A hydrazine tank's rubber diaphragm is held at its rim and turns inside out as the tank is filled. Design the ring that clamps the rim from above.

- The rim is a flat bead, 356 mm outside diameter and 3 mm thick before it is squeezed, lying on a fixed seat with a 340 mm opening.
- A spacer 2.28 mm thick, 360 to 380 mm in diameter, lies round the bead and takes the ring's outer part.
- Fastening places: 24 blind M4 threads in the seat, on a 184 mm radius, usable for 5.8 mm. The screws are 10 mm long.
- When the tank is full the diaphragm, 1.5 mm thick, bends up round the ring's inner edge. It must not be cut.
- Hydrazine and gas at 22 bar on both sides; no access after the tank is welded.
- One a year.

Rubber moves over the inner edges of this ring, so they need the care. The lower inner corner, where the diaphragm bends upward, is rounded to 2 mm on the lathe. A laser-cut corner there would saw at rubber only 1.5 mm thick. The upper inner corner is rounded to 1 mm, also on the lathe: in the full tank the diaphragm stands up through the bore and can bulge out over this corner too, which the laser alone would leave sharp.

The rest is a flat ring cut by laser from titanium grade 2, which hydrazine doesn't attack. It is 340 mm inside, matching the seat's opening, so the ring presses flat on about 6 mm of the bead's width, and the rounding begins inside that. It is 380 mm outside and rests on the spacer.

At 3.04 mm the thickness just holds both radii, which together take 3 mm. It also suits the screws: ring and spacer take 5.3 mm of the 10, and 4.7 mm goes into threads 5.8 mm deep. The screws therefore clamp before they touch bottom.

The 24 clearance holes are 4.5 mm. At 48 mm apart, the screws press the bead evenly all round.

The model, in build123d:

```python
"""Diaphragm ring."""

import math
from functools import cache
from build123d import *

GIRTH_T = 3.04
CLAMP_D = 380
CLAMP_BORE = 340
CLAMP_SCREW_R = 184
CLAMP_EDGE = 2
CLAMP_TOP_EDGE = 1  # the full tank's diaphragm can bulge out over it
CLEAR = {3: 3.4, 4: 4.5, 5: 5.5, 6: 6.6, 8: 9}
Z = Vector(0, 0, 1)
UP = (Align.CENTER, Align.CENTER, Align.MIN)
CUT = Mode.SUBTRACT


def polar(radius, degrees):
    return radius * math.cos(math.radians(degrees)), radius * math.sin(math.radians(degrees))


def facing(point, way, x_dir=None):
    """The place at a point whose z axis runs along way."""
    return Plane(origin=point, z_dir=way, x_dir=x_dir).location


def peg(d, length, points, way=Z, mode=Mode.ADD):
    with Locations(*[facing(p, way) for p in points]):
        Cylinder(d / 2, length, align=UP, mode=mode)


def drill(d, depth, points, way=-Z):
    peg(d, depth, points, way, CUT)


def turn(*profile, mode=Mode.ADD):
    """Revolves corners (radius, z) about z."""
    with BuildSketch(Plane.XZ, mode=Mode.PRIVATE) as section:
        Polygon(*profile, align=None)
    revolve(section.sketch, Axis.Z, mode=mode)


def at_z(points, z):
    return [(u, v, z) for u, v in points]


CLAMP_SCREWS = tuple(polar(CLAMP_SCREW_R, a) for a in range(0, 360, 15))


@cache
def make_diaphragm_ring():
    with BuildPart() as ring:
        turn((CLAMP_BORE / 2, 0), (CLAMP_D / 2, 0), (CLAMP_D / 2, GIRTH_T), (CLAMP_BORE / 2, GIRTH_T))
        fillet(ring.edges().filter_by(GeomType.CIRCLE).group_by(Axis.Z)[0].sort_by(SortBy.RADIUS)[0], CLAMP_EDGE)
        fillet(ring.edges().filter_by(GeomType.CIRCLE).group_by(Axis.Z)[-1].sort_by(SortBy.RADIUS)[0], CLAMP_TOP_EDGE)
        drill(CLEAR[4], GIRTH_T, at_z(CLAMP_SCREWS, GIRTH_T))
    return ring.part


result = make_diaphragm_ring()
```
